Please design the piece that fills the gap round an echo sounder's face, so that water passes smoothly under the boat and no bubbles gather there. The sounder hangs in a round well of 194 mm bore and is lifted out upward, with your piece on it.

Datum is the sounder's axis and its face, which is flush with the keel. The body is 130 mm across. Its lower flange, 186 mm across, begins 15 mm above the face and has four M5 threads on a 160 mm circle, at 45° to the boat's axes, 12 mm deep. Nothing may stand below the face. The water is fresh or salt, from 0 to 30 °C. Loads are small. Sixty a year.

The gap is a ring 32 mm wide and 15 mm deep, so the piece is a plain ring milled from 15 mm sheet. Such sheet can come half a millimetre too thick, and the ring would then stand below the face. Sheet over 15 mm is therefore first faced down to between 14.8 and 15 mm. HDPE takes up almost no water, doesn't corrode and slides easily along the well.

The outside is 191 mm, which leaves 1.5 mm all round for lifting it out past sand and growth. The bore is 130.5 mm. HDPE shrinks by about 0.15 mm per metre and degree, so from 20 °C to 0 °C the bore closes by 0.4 mm and still doesn't grip the body.

Four M5 screws go up into the flange. Their heads sit in counterbores 10 mm wide and 6 mm deep, 1 mm below the surface. The 9 mm left above carries the clamping, and a 20 mm screw gets 11 mm of thread.

The model, in build123d:

```python
"""Sonar adapter. Fills the well round the sonar's face, flush with the keel."""

from math import cos, radians, sin
from build123d import *

def sind(angle):
    return sin(radians(angle))


def cosd(angle):
    return cos(radians(angle))


def polar(radius, angle):
    return radius * cosd(angle), radius * sind(angle)


def ring(radius, count, first=0):
    """Evenly spaced places on a circle."""
    return [polar(radius, first + 360 * k / count) for k in range(count)]


CLEAR = {3: 3.4, 4: 4.5, 5: 5.5, 6: 6.6}
SONAR_D = 130
ADAPTER_D, ADAPTER_BORE, ADAPTER_T, ADAPTER_SINK, ADAPTER_SCREWS = 191, SONAR_D + 0.5, 15, 6, ring(80, 4, 45)
HANGING = (Align.CENTER, Align.CENTER, Align.MAX)


def level(points, z):
    return [Pos(x, y, z) for x, y in points]


def drill(places, d, depth):
    """Plain holes, down from each place."""
    with Locations(*places):
        Cylinder(d / 2, depth, align=HANGING, mode=Mode.SUBTRACT)


def pierce(points, d):
    """Round holes in a sketch."""
    with Locations(*points):
        Circle(d / 2, mode=Mode.SUBTRACT)


with BuildPart() as adapter:
    with BuildSketch():
        Circle(ADAPTER_D / 2)
        pierce([(0, 0)], ADAPTER_BORE)
        pierce(ADAPTER_SCREWS, CLEAR[5])
    extrude(amount=ADAPTER_T)
    drill(level(ADAPTER_SCREWS, ADAPTER_SINK), 10, ADAPTER_SINK)

result = adapter.part
```
